Two wards share one medicine cabinet, and this part separates their compartments: ceiling for one, floor for the other. It carries 350 N of goods. Datum is the cabinet's centre in plan, with x towards the ward doors.
- End panels: inner faces at y = ±373.8. On the door side their jambs slant inward from (287, ±375) to (276, ±356); keep clear of them. At the jamb with y > 0 two leads, 3 and 2 mm thick, climb at (268, 368) and (271, 363) behind a cover; leave them room.
- Frame on the far side: x = −262.
- Door skin: inside at x = 333.5, inner corner radius 43.5. Keep 2 mm off it.
- Hinge rod: 8 mm, upright at (303, 361). It must pass through. The upper ward door, about 3 kg, stands on this part round the rod.
- A stiffening angle will be welded underneath, its upright side at x = 235.
- Door latch: M3 fixings at (255, −275.5) and (255, −250.5).
- Door strap: M5 fixing at (286, 11).

Everything is welded and then coated. 200 a year.

This is sheet work: 1.5 mm DC01, laser-cut and folded, which welds to the rest of the cabinet and takes the same coat. The goods are carried across the short way, between the far frame and the angle, 497 mm apart. 350 N spread over that strip gives 21.7 N m, and 748 mm of width at 1.5 mm gives 78 MPa. The upper door adds 30 N at the hinge rod, 68 mm outside the angle: 2.0 N m, or 54 MPa if only 100 mm of width takes it.

Both ends turn down by 22 mm. The flanges lie flat against the end panels for spot welds, and they leave the upper compartment's floor without an edge.

Towards the doors the sheet runs on to x = 331.5, to keep one ward's goods from dropping to the other's. At the jamb with y < 0 the sheet and its flange run on to x = 274, 1 mm clear of the jamb, which leaves a gap for 8 mm at most in that corner. If they stopped at x = 262, as they do at the other jamb to leave the leads room, a 16 mm vial would fall through behind the jamb. Between that jamb and the door, things up to 13 mm thick can still drop, so ampoules must be boxed. At the rear corner it follows the door's curve round the jamb and carries an 8.4 mm hole for the hinge rod. Latch and strap get holes for clinch nuts, because 1.5 mm is too thin to hold a thread.

CAD program (build123d, mm):

```python
"""Divider. The origin is the cabinet's centre in plan, 936.75 below the sheet's top."""

import math
from build123d import *

SIDES = (1, -1)
CAB_X = 335
CAB_Y = 375
CAB_R = 45
PANEL_X = 287
PANEL_T = 1.2
SKIN_T = 1.5
CAB_FLOOR = 457
DOOR_SPLIT = 936
CEILING_Z = 1415
DIVIDER_Z = DOOR_SPLIT + SKIN_T / 2
HINGE_AT = (303, 361)
HINGE_D = 8
RIB_T = 3
RIB_X_IN = 306
BUSH_COLLAR = 12
DOOR_PLAY = 3
STRAP_ENDS = ((286, 11), (292, 201))
LATCH_AT = (274.5, -298.5)
LATCH = (27, 55, 28)
CLINCH = {3: (4.2, 6.3, 1.5), 4: (5.4, 7.9, 2), 5: (6.4, 8.7, 2), 6: (8.7, 11, 4)}  # shank, body, height
X, Y, Z = Vector(1, 0, 0), Vector(0, 1, 0), Vector(0, 0, 1)


def level(z):
    return Plane.XY.offset(z)


def each(outer, inner):
    return [a * b for a in outer for b in inner]


def corners(points):
    """Each corner of a polygon, with its radius and the ways in and out."""
    spots = [Vector(p[0], p[1]) for p in points]
    return [(v, p[2] if len(p) > 2 else 0, (v - spots[k - 1]).normalized(), (spots[(k + 1) % len(spots)] - v).normalized()) for k, (p, v) in enumerate(zip(points, spots))]


def outline(*points):
    """A face through (x, y) or (x, y, corner radius), anticlockwise."""
    runs = []
    for v, r, a, b in corners(points):
        half = math.radians(a.get_angle(b)) / 2
        runs.append((v - a * r * math.tan(half), v + (b - a).normalized() * r * (1 / math.cos(half) - 1), v + b * r * math.tan(half)) if r else (v, None, v))
    edges = []
    for (start, mid, end), (onward, _, _) in zip(runs, runs[1:] + runs[:1]):
        edges += [Edge.make_three_point_arc(start, mid, end)] if mid is not None else []
        edges += [Edge.make_line(end, onward)] if (onward - end).length > 1e-6 else []
    return Face(Wire(edges))


def strip(t, r, *points):
    """The section of a bent sheet with inside radius r; the metal lies to the left of the points."""
    near, far = [], []
    for k, (v, _, a, b) in enumerate(corners(points)):
        a, b = (b, b) if k == 0 else (a, a) if k == len(points) - 1 else (a, b)
        turn, other = a.cross(b).Z, v + Z.cross(a + b) * t / (1 + a.dot(b))
        near.append((v.X, v.Y, 0 if a == b else r + t * (turn > 0)))
        far.append((other.X, other.Y, 0 if a == b else r + t * (turn < 0)))
    return outline(*near, *far[::-1])


def holes(d, places, depth=12):
    with Locations(*places):
        Hole(d / 2, depth)


DOOR_RODS = [Pos(sx * HINGE_AT[0], HINGE_AT[1], CAB_FLOOR) for sx in SIDES]
DOORS = [(1, CAB_FLOOR, DIVIDER_Z - SKIN_T), (1, DIVIDER_Z, CEILING_Z), (-1, CAB_FLOOR, CEILING_Z)]  # side, sill and lintel of each
STRAP_DROP = DOOR_PLAY + BUSH_COLLAR + RIB_T
LINTEL_EYES, RIB_EYES = ([Pos(sx * x, y, high - drop) for sx, _, high in DOORS] for (x, y), drop in zip(STRAP_ENDS, (0, STRAP_DROP)))
LATCHES = [Pos(*LATCH_AT, z) for z in (CAB_FLOOR, DIVIDER_Z)]
LATCH_SCREWS = [Pos(-LATCH[0] / 2 - 6, y, 1.5) for y in (23, LATCH[1] - 7)]
JAMB_NOTCH = (PANEL_X - 25, CAB_Y - 25)  # the sheet's corners clear the end panels' jambs


def hinge_corner(gap, notch_x=JAMB_NOTCH[0]):
    """The plan of a shelf's rear +x corner, which carries the doors' rod."""
    x, y = CAB_X - SKIN_T - gap, CAB_Y - SKIN_T - gap
    return [(x, y, CAB_R - SKIN_T - gap), (PANEL_X + 1, y), (PANEL_X - 8, JAMB_NOTCH[1], 3), (notch_x, JAMB_NOTCH[1], 2)]


bend, end, (notch_x, notch_y) = 2 * SKIN_T, CAB_Y - PANEL_T, JAMB_NOTCH
front_x = PANEL_X - 13  # no leads climb at the front jamb, so the sheet lies close to it and no vial falls through
plan = [(-notch_x, bend - end), (front_x, bend - end), (front_x, -notch_y, 3), (RIB_X_IN, -notch_y, 3), (CAB_X - SKIN_T - 2, 25 - notch_y, 3), *hinge_corner(2), (notch_x, end - bend), (-notch_x, end - bend)]
with BuildPart() as part:
    extrude(level(DIVIDER_Z) * outline(*plan), -SKIN_T)
    for s, tip in zip(SIDES, (notch_x, front_x)):  # spot-welded to the end panels
        extrude(Plane(((tip - notch_x) / 2, 0, 0), Y * s, X * s) * strip(SKIN_T, SKIN_T, (end, DIVIDER_Z - 22), (end, DIVIDER_Z), (end - bend - 1, DIVIDER_Z)), (tip + notch_x) / 2, both=True)
    holes(HINGE_D + 0.4, each(DOOR_RODS[:1], [Pos(0, 0, DIVIDER_Z - CAB_FLOOR)]))
    holes(CLINCH[3][0], each(LATCHES[1:], LATCH_SCREWS))
    holes(CLINCH[5][0], LINTEL_EYES[:1])

result = part.part
```
